Two identical rows of back spikes stand one behind the other on the clear back of a toy dinosaur, for children from three years. Please design the row.

Take the row's front end as datum, y rearward and z up. The back has a flat seat at z 0, 3.6 mm wide, from y -0.2 to 37.6, hardly sunk into its crest. Under the front row the seat is not whole: ahead of the first socket the crest falls away, to about 1 mm below z 0 at the front end. In its floor are two sockets, 3.1 wide, from y 5.95 to 18.05 and from 24.95 to 34.05. Their walls are 2.9 deep and they are open below, with free room under them. The next row starts 43 mm further back.

A child will pull at the spikes: 67 N must not free the row, and no tip or edge may be sharp. Each toy needs both rows, so 200,000 a year.

The row is one solid black ABS moulding, 4.2 mm thick and 37.4 long. It needs a seat 4.6 mm wide, on which it stands with 0.2 mm free at each side. Only the front row's first 6 mm hang free, up to about 1 mm above the back, where a fingernail can get under. The back must be filled up to z 0 there before it is made. The row is parted down its middle plane. Both faces can then carry sunk triangles and round dimples without slides.

Two blunt spikes, about 17 and 13 mm high, have tips rounded at 1 mm, and the side faces are bevelled at their edges. This answers the demand for no sharp points.

Two tabs, 4 mm wide and 12 and 9 long, fill sockets 4.1 mm wide with 0.05 mm all round for cement. Their broad sides alone give 2 x 21 x 2.9 = 122 mm2 of joint. A straight pull of 67 N then puts only 0.55 MPa in it. The tabs run 0.5 mm past the socket walls with a taper, which leads them in. Since they differ in length, the row can't be fitted back to front.

A sideways pull is far worse, and it sets the width of the tabs. 67 N at the front tip, 17 mm up, bends the front tab with 1,140 N mm. A tab 3 mm wide, with a section of 12 x 3 x 3 / 6 = 18 mm3, would see 63 MPa, while ABS yields at about 40. At 4 mm wide the section is 12 x 4 x 4 / 6 = 32 mm3, which brings this down to 36 MPa. The rear tab has 9 x 4 x 4 / 6 = 24 mm3 under a tip 13.3 mm up, and sees 67 x 13.3 / 24 = 37 MPa.

The back's designer is asked to widen the seat from 3.6 to 4.6 mm and the sockets from 3.1 to 4.1, while the socket walls keep their thickness. Neither this nor the filled front end is in the back yet, and the row can't go in until the sockets are wider.

CAD program (CadQuery, mm):

```python
"""Spike strip."""

import math
import cadquery as cq


def tan(degrees):
    return math.tan(math.radians(degrees))


SPIKE_GRIP = 2.9
SPIKES = [(0, 0), (0, 3), (10.8, 16, 1), (14.8, 17.4, 1), (18, 15.8, 1), (17.4, 11.8), (16.4, 11), (18, 4), (21, 3), (26.6, 12.2, 1), (30.8, 13.4, 1),
          (34.2, 12.2, 1), (34.4, 8.6), (33.6, 7.8), (35.6, 3), (37.4, 2.2), (37.4, 0)]
SPIKE_MARKS = [[(9.5, 3), (14.8, 3), (13.4, 9)], [(26, 2.6), (32.2, 2.6), (30.4, 7.6)]]
SPIKE_STUDS = [(14, 13.2), (30.4, 10)]
SPIKE_HALF = 2.1  # leaves the tabs 4 wide, to bear a sideways pull at a tip
SPIKE_TABS = [(6, 18), (25, 34)]


def inset(corners, by):
    """The outline moved inward, with its corner radii."""
    ring = [cq.Vector(*p[:2]) for p in corners]
    hand = math.copysign(1, sum(a.cross(b).z for a, b in zip(ring, ring[1:] + ring[:1])))
    moved = []
    for k, p in enumerate(corners):
        a, b = (ring[k] - ring[k - 1]).normalized(), (ring[(k + 1) % len(ring)] - ring[k]).normalized()
        q = ring[k] + cq.Vector(-a.y - b.y, a.x + b.x) * (hand * by / (1 + a.dot(b)))
        radius = max(p[2] - by * math.copysign(1, hand * a.cross(b).z), 0.2) if p[2:] and p[2] else 0
        moved.append((q.x, q.y, radius))
    return moved


def outline(height, corners):
    """A closed wire of lines and corner arcs."""
    ring = [cq.Vector(*p[:2]) for p in corners]
    path = cq.Workplane("YZ", origin=(height, 0, 0)).moveTo(ring[0].x, ring[0].y)
    for k, p in enumerate(corners[1:], 1):
        here, a, b = ring[k], ring[k - 1] - ring[k], ring[(k + 1) % len(ring)] - ring[k]
        if p[2:] and p[2]:
            half = a.getAngle(b) / 2
            leg = min(p[2] / math.tan(half), 0.47 * a.Length, 0.47 * b.Length)
            a, b = a.normalized(), b.normalized()
            crown = here + (a + b).normalized() * (leg * (1 - math.sin(half)) / math.cos(half))
            start, end = here + a * leg, here + b * leg
            path = path.lineTo(start.x, start.y).threePointArc((crown.x, crown.y), (end.x, end.y))
        else:
            path = path.lineTo(here.x, here.y)
    return path.close().val()


def stack(*levels):
    """A loft through (height, outline) levels."""
    return cq.Workplane(obj=cq.Solid.makeLoft([outline(*level) for level in levels], True))


def spikes(side):
    """One half of the strip, with its outer edge bevelled."""
    return stack((0, inset(SPIKES, 0)), (side * (SPIKE_HALF - 0.4), inset(SPIKES, 0.05)), (side * SPIKE_HALF, inset(SPIKES, 0.4)))


strip = spikes(1).union(spikes(-1))

for side in (1, -1):
    for mark in SPIKE_MARKS:
        strip = strip.cut(stack((side * SPIKE_HALF, mark), (side * (SPIKE_HALF - 0.7), inset(mark, 0.7 * tan(20)))))
    for y, z in SPIKE_STUDS:
        stud = cq.Solid.makeCone(0.9, 0.9 - 0.5 * tan(20), 0.5, cq.Vector(side * SPIKE_HALF, y, z), cq.Vector(-side, 0, 0))
        strip = strip.cut(cq.Workplane(obj=stud))

half = SPIKE_HALF - 0.1
for a, b in SPIKE_TABS:  # cemented into the back's sockets
    tab = (
        cq.Workplane("XZ", origin=(0, a, 0))
        .polyline([
            (half, 1), (half, -SPIKE_GRIP), (half - 0.4, -SPIKE_GRIP - 0.5),
            (0.4 - half, -SPIKE_GRIP - 0.5), (-half, -SPIKE_GRIP), (-half, 1),
        ])
        .close()
        .extrude(a - b)
    )
    strip = strip.union(tab)

result = strip
```
